- Link in the clamp of a lathe's hand rest: a turning shaft lifts it, and it pulls a stud that grips the bed.
- It slides inside the rest's base, a box tube 38.45 mm wide and 44.8 mm high inside.
- Datum: the axis of the shaft's journals, 25.9 mm above the tube's inner floor and midway between its sides.
- The shaft runs lengthwise through the part. It is 25.4 mm in diameter and stands 1.5 mm off the journals' axis, so it rises, falls and sways as it turns.
- An M10 stud screws in from below, on the centre line, through a slot in the floor, 10.4 mm wide.
- Pull: 5 kN. The base slides 220 mm past the part when slack.
- 300 a year.

The part is a block with a hole for the shaft and a thread for the stud. I saw it from bright flat bar, so the 34.9 mm width needs no machining and leaves a good 1.7 mm to each side of the tube.

The shaft must lift the block without pushing it sideways. It sways 1.5 mm each way, so the eye is 28.5 mm wide: the shaft, plus 3 mm of throw, plus 0.1. A round bore of that size misses this, because the stud's slot lets the block follow the sway by only (10.4 - 10) / 2 = 0.2 mm. With the shaft still 1.3 mm aside in 1.55 mm of radial play, it bears asin(1.3 / 1.55) = 57° round from the crown until it bows, and shoves the block and stud sideways harder than it lifts. So the eye is an oblong, 25.5 mm high. The shaft bears on its flat roof straight above its own axis, and only friction draws the block aside. The sole lies 22.5 mm below the datum, 3.4 mm above the floor. That is more than the whole throw, so the block never lands before it lets go.

About 11 mm remains between eye and sole for the M10 thread. The block is 50 mm long, and the plain pull in its side walls is 5000 / (2 × 3.2 × 50) = 16 MPa. The roof over the eye is only 3.3 mm, since the tube limits the height. It bends under the shaft: as a beam held by the thick corners, 24 mm apart, it takes about 5000 × 24 / 8 = 15,000 N mm, or 15,000 / (50 × 3.3² / 6) = 165 MPa. The corners pass bending on to the side walls, at most 15,000 / (50 × 3.2² / 6) = 176 MPa, which makes 192 MPa with the pull. The bar is S235 and yields at 235 MPa. Roof and walls are the weak spots, so I want a proof pull on the first ones.

The model, in build123d:

```python
"""Draw eye. A block that slides in the rest base and hangs on the eccentric; about the journals' axis."""

from build123d import *

X, Y, Z = Vector(1, 0, 0), Vector(0, 1, 0), Vector(0, 0, 1)
ADD = Mode.ADD
CUT = Mode.SUBTRACT
ECCENTRIC = 1.5
ECCENTRIC_D = 25.4
DRAW_EYE_W, DRAW_EYE_H, DRAW_EYE_L, DRAW_EYE_SOLE, DRAW_EYE_CHAMFER = 34.925, 40, 50, -22.5, 3
OBLONG_W, OBLONG_H = 28.5, 25.5  # the shaft sways under its flat roof without pushing the block aside


def at(x=0, y=0, z=0, way=Z, across=None):
    """A place whose z points along way, and whose x along across."""
    across = across or (Y if abs(way.X) > 0.5 else X)
    return Plane(origin=(x, y, z), x_dir=across, z_dir=way).location


def both(size):
    return -size, size


def block(xs, ys, zs, mode=ADD):
    with Locations((sum(xs) / 2, sum(ys) / 2, sum(zs) / 2)):
        Box(abs(xs[1] - xs[0]), abs(ys[1] - ys[0]), abs(zs[1] - zs[0]), mode=mode)


def rods(d, places, way, length, mode=ADD):
    with Locations(*[at(*p, way) for p in places]):
        Cylinder(d / 2, length, align=(Align.CENTER, Align.CENTER, Align.MIN), mode=mode)


def holes(d, places, way, depth):
    rods(d, places, way, depth, CUT)


with BuildPart() as part:
    block(both(DRAW_EYE_W / 2), both(DRAW_EYE_L / 2), (DRAW_EYE_SOLE, DRAW_EYE_SOLE + DRAW_EYE_H))
    chamfer(part.edges().filter_by(Axis.Y), DRAW_EYE_CHAMFER)
    with BuildSketch(Plane.XZ):
        with Locations((0, ECCENTRIC + (ECCENTRIC_D - OBLONG_H) / 2 - 0.04)):  # clamped, the shaft bows by 2
            SlotOverall(OBLONG_W, OBLONG_H)
    extrude(amount=DRAW_EYE_L, both=True, mode=CUT)
    holes(10, [(0, 0, 0)], -Z, -DRAW_EYE_SOLE)

result = part.part
```
